Each rotor of a toy quadcopter is driven through one gear stage, and this part keeps motor and rotor shaft exactly 10.5 mm apart; 240,000 a year. The datum is the rotor's axis at the height of two 3.8 mm bosses for 1.7 mm tapping screws, 12.6 mm to either side. A third support, at the same height, lies 15.4 mm inboard.

The motor, 8.5 x 20 mm, stands inboard with its shaft down and its face at +1 mm. Its 4.1 mm pinion is already on, and it goes in and out by hand. Two bushes, 5 mm outside and 2 mm long, start at 0 and +23.9 mm. The body steadies the top in a 6.85 mm hole from +24.1 to +25.5 mm. The 18.1 mm gear turns from -2.9 to -0.9 mm. The rotor lifts up to 0.56 N on the lower bush, and the teeth push with 0.9 N. The pod's inside is round, about 16 mm in radius.

Gear distance matters most here, so motor and bushes share one moulding. Nylon with 30 % glass is stiff, creeps little and stands the motor's heat.

A 1 mm plate takes the screws. A column carries the bushes far apart, which keeps the shaft upright, and ends 6.6 mm across for the body's hole. Each bush presses into a 4.97 mm seat against a shoulder, so lift pushes the lower one home. The column's wall is at least 0.8 mm, with ribs to the sleeve and to both screw ears.

A closed sleeve would be either loose or too tight for a thumb. I slit it 1.2 mm wide through wall and floor, so that it springs. Three narrow lands, 8.42 mm across and 8 mm tall, grip the can. The rest of the bore has draft, which the lands can't have.

The plate's 4.8 mm hole lets the pinion through with the motor. Rings under the ears slip over the bosses and locate the carrier before it is screwed down.

The model, in CadQuery:

```python
"""Motor carrier. A plate with a slit sleeve for the motor and a column for the two bushes. Two screws and a rest hold the plate, and the upper shell the column's top."""

import math
import cadquery as cq


def tan(degrees):
    return math.tan(math.radians(degrees))


DRAFT = 0.75
UPPER_POD = [(0, 17.8, 0.5), (6, 17.4, 0.75), (11, 16.75, 1.25), (15.3, 15.9, 1.95)]
POD_TOP_Z = UPPER_POD[-1][0]
CLEARANCE_D = 1.9
BOSS_D = 3.8
COLLAR_D, COLLAR_PLAY, COLLAR_HEIGHT = 5.7, 0.15, 0.8
MODULE = 0.3
PINION_TEETH = 11
GEAR_TEETH = 59
MOTOR_OFFSET = MODULE * (PINION_TEETH + GEAR_TEETH) / 2
MOTOR_D = 8.5
BUSH_PRESS = 0.03
MOTOR_PRESS = 0.08
CARRIER_Z, CARRIER_PLATE, CARRIER_WALL = -10.2, 1.0, 0.8
CARRIER_EARS = [(0, 12.6), (0, -12.6)]
BRACE_HEIGHT = 5
SLEEVE_HEIGHT, PINION_HOLE_D = 8, 4.8
SLEEVE_SLIT, SLEEVE_SLIT_ANGLE = 1.2, 150  # through wall and floor, beside the rest: the sleeve springs, and a thumb pushes the motor in
SLEEVE_BORE, SLEEVE_LANDS, LAND_WIDTH = MOTOR_D + 0.1, 3, 1.6  # the bore has draft; the lands that grip the can have none
BUSH_D = 5
BUSH_LENGTH = 2
BUSH_PROUD = 0.2
COLUMN_D, COLUMN_BORE, COLUMN_DRAFT, COLUMN_HEIGHT = BUSH_D + 2 * CARRIER_WALL, 4.4, 0.55, POD_TOP_Z + 0.2 - CARRIER_Z


def post(d, root, tip, place=(0, 0), draft=DRAFT):
    """Round post or core pin, d across at height root and narrowing toward height tip."""
    tip_r = d / 2 - abs(tip - root) * tan(draft)
    return (
        cq.Workplane("XZ")
        .polyline([(0, root), (d / 2, root), (tip_r, tip), (0, tip)])
        .close()
        .revolve(360, (0, 0, 0), (0, 1, 0))
        .translate((place[0], place[1], 0))
    )


def rib(size, root, tip, place=(0, 0)):
    """Rib of that size in plan at height root, narrowing toward height tip."""
    return cq.Workplane("XY", origin=(place[0], place[1], root)).rect(*size).extrude(tip - root, taper=DRAFT)


def collar(z, place):
    """Ring under height z that slips over the top of a boss and locates the piece."""
    return post(COLLAR_D, z, z - COLLAR_HEIGHT, place).cut(
        post(BOSS_D + COLLAR_PLAY + 0.2, z - COLLAR_HEIGHT, z, place, draft=7)
    )


def lead_in(d, z, way, place=(0, 0)):
    return post(d + 0.5, z, z + way * 0.4, place, draft=35)


motor, ear, sleeve_top = (-MOTOR_OFFSET, 0), CARRIER_EARS[0][1], CARRIER_PLATE + SLEEVE_HEIGHT
sleeve_d = SLEEVE_BORE + 2 * CARRIER_WALL + 4 * SLEEVE_HEIGHT * tan(COLUMN_DRAFT)
column_d = COLUMN_D + 2 * (COLUMN_HEIGHT - CARRIER_PLATE) * tan(COLUMN_DRAFT)

braces = (
    cq.Workplane("YZ", origin=(-1, 0, 0))
    .polyline([(-ear + 2.8, CARRIER_PLATE), (ear - 2.8, CARRIER_PLATE), (2.5, BRACE_HEIGHT), (-2.5, BRACE_HEIGHT)])
    .close()
    .extrude(2)
    .intersect(rib((CARRIER_WALL + 0.1, 2 * ear), CARRIER_PLATE, BRACE_HEIGHT))
)

lands = (
    cq.Workplane("XY")
    .polarArray(SLEEVE_BORE / 2, 180, 360, SLEEVE_LANDS)
    .rect(2 * CARRIER_WALL, LAND_WIDTH)
    .extrude(sleeve_top)
)
floor_slit = cq.Workplane("XY", origin=(MOTOR_D / 2, 0, 0)).rect(MOTOR_D, SLEEVE_SLIT).extrude(CARRIER_PLATE)
spread = 2 * SLEEVE_HEIGHT * tan(DRAFT)
wall_slit = (
    cq.Workplane("XY", origin=(MOTOR_D / 2, 0, CARRIER_PLATE))
    .rect(MOTOR_D, SLEEVE_SLIT)
    .workplane(offset=SLEEVE_HEIGHT)
    .rect(MOTOR_D + spread, SLEEVE_SLIT + spread)
    .loft(ruled=True)
)
seat = (
    post(SLEEVE_BORE, CARRIER_PLATE, sleeve_top, draft=-COLUMN_DRAFT)
    .cut(lands)
    .union(post(MOTOR_D - MOTOR_PRESS, CARRIER_PLATE, sleeve_top, draft=0))
    .union(floor_slit)
    .union(wall_slit)
    .rotate((0, 0, 0), (0, 0, 1), SLEEVE_SLIT_ANGLE)
    .translate((-MOTOR_OFFSET, 0, 0))
)

carrier = (
    cq.Workplane("XY")
    .slot2D(2 * ear + COLLAR_D, COLLAR_D, 90)
    .extrude(CARRIER_PLATE)
    .union(cq.Workplane("XY").moveTo(*motor).circle(sleeve_d / 2 + 0.1).extrude(CARRIER_PLATE))
    .union(cq.Workplane("XY").circle(column_d / 2 + 0.1).extrude(CARRIER_PLATE))
    .union(cq.Workplane("XY").moveTo(-MOTOR_OFFSET / 2, 0).rect(MOTOR_OFFSET, column_d - 1).extrude(CARRIER_PLATE))
    .union(post(sleeve_d, CARRIER_PLATE, sleeve_top, motor, draft=COLUMN_DRAFT))
    .union(post(column_d, CARRIER_PLATE, COLUMN_HEIGHT, draft=COLUMN_DRAFT))
    .union(rib((MOTOR_OFFSET - 4, CARRIER_WALL + 0.2), CARRIER_PLATE, SLEEVE_HEIGHT, (-MOTOR_OFFSET / 2, 0)))
    .union(braces)
)
for place in CARRIER_EARS:
    carrier = carrier.union(collar(0, place))
carrier = carrier.cut(seat)
for z, way, depth in ((0, 1, BUSH_LENGTH), (COLUMN_HEIGHT, -1, BUSH_LENGTH - BUSH_PROUD)):
    carrier = (
        carrier.cut(post(BUSH_D - BUSH_PRESS, z, z + way * depth, draft=0))
        .cut(lead_in(BUSH_D - BUSH_PRESS - 0.1, z, way))
        .cut(post(COLUMN_BORE + 0.1, z, COLUMN_HEIGHT / 2, draft=COLUMN_DRAFT))
    )
carrier = carrier.cut(lead_in(MOTOR_D - MOTOR_PRESS, sleeve_top, -1, motor)).cut(
    post(PINION_HOLE_D, CARRIER_PLATE, 0, motor, draft=0)
)
for place in CARRIER_EARS:
    carrier = carrier.cut(post(CLEARANCE_D, CARRIER_PLATE, 0, place, draft=0))

result = carrier
```
